Two planetary stages of 5:1 in series need one fixed ring gear, which is also the middle of the gearhead's housing. Datum: the end of the front flange's nose; positive toward the motor.
- Front and rear flanges, 50 mm across, have noses 36.45 mm in diameter and 2 mm long. Their ends must seat at 0 and +31.5, with 0.42 mm left at each joint for a squeezed gasket.
- Planets: three a stage, 18 teeth, module 0.7, 20 degrees, no profile shift, at radius 10.7 mm; 8 mm wide from +7.9 and from +22.8. The suns have 12 teeth, so the ring has 48.
- Four M3 screws pass through on a 42 mm circle.
- Load: up to 103 N at each planet's tooth, 5.7 Nm in all.
- Greased; planets are slid in from the rear.
- 300 a year.

Both stages have the same planets on the same radius, so one set of 48 teeth runs the whole 31.5 mm and serves both. That suits broaching: one broach, one pass. The 36.5 mm registers at the ends are wider than the 35.8 mm tooth roots, so they do not break the teeth's line.

The standard centre distance is 10.5 mm. The planets sit at 10.7, so the ring has a profile shift of 0.3. At 103 N over 8 mm and module 0.7 the unit load is 18 MPa, and C45 carries that unhardened. The blank is turned from tube.

Each register is 1.58 mm deep against a 2 mm nose. The noses therefore bottom on metal and leave the gasket its 0.42 mm. The teeth's ends are chamfered, so that planets find their mesh. The screw holes leave 1.4 mm of wall outside the tooth roots.

The model, in CadQuery:

```python
"""Ring housing. The brief's datum, the end of the front flange's nose, lies at z = 37; +z runs toward the motor."""

import math
import cadquery as cq

EDGE = 0.3
CLEAR = {2: 2.2, 2.5: 2.9, 3: 3.4}
BODY_D = 50
BAND_FRONT = 70.5
GASKET_GAP = 0.42  # each flange's nose bottoms in the ring with its gasket squeezed by a sixth
FLANGE_BACK = 35
RING_FRONT, RING_BACK = FLANGE_BACK + GASKET_GAP, BAND_FRONT - GASKET_GAP
REGISTER_D, SPIGOT_L = 36.5, 2
REGISTER_L = SPIGOT_L - GASKET_GAP
CASE_SCREW = 3
CASE_SCREW_R = 21
MODULE, PRESSURE_ANGLE, SHIFT, BACKLASH = 0.7, 20, 0.3, 0.03
RING_TEETH = 48
RING_BORE, RING_ROOT_D = 32.8, 35.8
TOOTH_LEAD = 0.7


def polar(r, angle):
    return r * math.cos(math.radians(angle)), r * math.sin(math.radians(angle))


def flank(teeth, shift, thinning, root_r, tip_r):
    """(radius, angle from the tooth's middle) along an involute flank."""
    pressure = math.radians(PRESSURE_ANGLE)
    pitch_r = MODULE * teeth / 2
    base_r = pitch_r * math.cos(pressure)
    half = (MODULE * (math.pi / 2 + 2 * shift * math.tan(pressure)) - thinning) / (2 * pitch_r) + math.tan(pressure) - pressure
    first, last = (math.sqrt(max(r / base_r, 1) ** 2 - 1) for r in (root_r, tip_r))
    rolls = [first + (last - first) * k / 4 for k in range(5)]
    return [(base_r * math.hypot(1, t), math.degrees(half - t + math.atan(t))) for t in rolls]


def ring_gaps(plane):
    """The outline of the ring's bore and tooth gaps, drawn on the workplane."""
    side = flank(RING_TEETH, SHIFT, -BACKLASH, RING_BORE / 2, RING_ROOT_D / 2)
    step = 360 / RING_TEETH
    foot = side[0][1]
    outline = plane.moveTo(*polar(RING_BORE / 2, step / 2 - foot))
    for middle in (step / 2 + k * step for k in range(RING_TEETH)):
        rise, fall = ([polar(r, middle + way * a) for r, a in side] for way in (-1, 1))
        outline = (
            outline.threePointArc(rise[3], rise[4])
            .threePointArc(polar(RING_ROOT_D / 2, middle), fall[4])
            .threePointArc(fall[3], fall[0])
            .threePointArc(polar(RING_BORE / 2, middle + step / 2), polar(RING_BORE / 2, middle + step - foot))
        )
    return outline.close()


length = RING_BACK - RING_FRONT
front = cq.Workplane("XY", origin=(0, 0, RING_FRONT))

# The body with its registers, their chamfered rims and the 90 degree lead-ins to the teeth
register_r = REGISTER_D / 2
lead_mouth_r, lead_end_r = RING_BORE / 2 + TOOTH_LEAD, RING_BORE / 2 - TOOTH_LEAD
ring = (
    cq.Workplane("XZ")
    .polyline([
        (BODY_D / 2, RING_FRONT),
        (BODY_D / 2, RING_BACK),
        (register_r + EDGE, RING_BACK),
        (register_r, RING_BACK - EDGE),
        (register_r, RING_BACK - REGISTER_L),
        (lead_mouth_r, RING_BACK - REGISTER_L),
        (lead_end_r, RING_BACK - REGISTER_L - 2 * TOOTH_LEAD),
        (lead_end_r, RING_FRONT + REGISTER_L + 2 * TOOTH_LEAD),
        (lead_mouth_r, RING_FRONT + REGISTER_L),
        (register_r, RING_FRONT + REGISTER_L),
        (register_r, RING_FRONT + EDGE),
        (register_r + EDGE, RING_FRONT),
    ])
    .close()
    .revolve(360, (0, 0), (0, 1))
)

ring = ring.cut(ring_gaps(front).extrude(length))
ring = ring.cut(
    front.polarArray(CASE_SCREW_R, 0, 360, 4).circle(CLEAR[CASE_SCREW] / 2).extrude(length)
)

result = ring
```
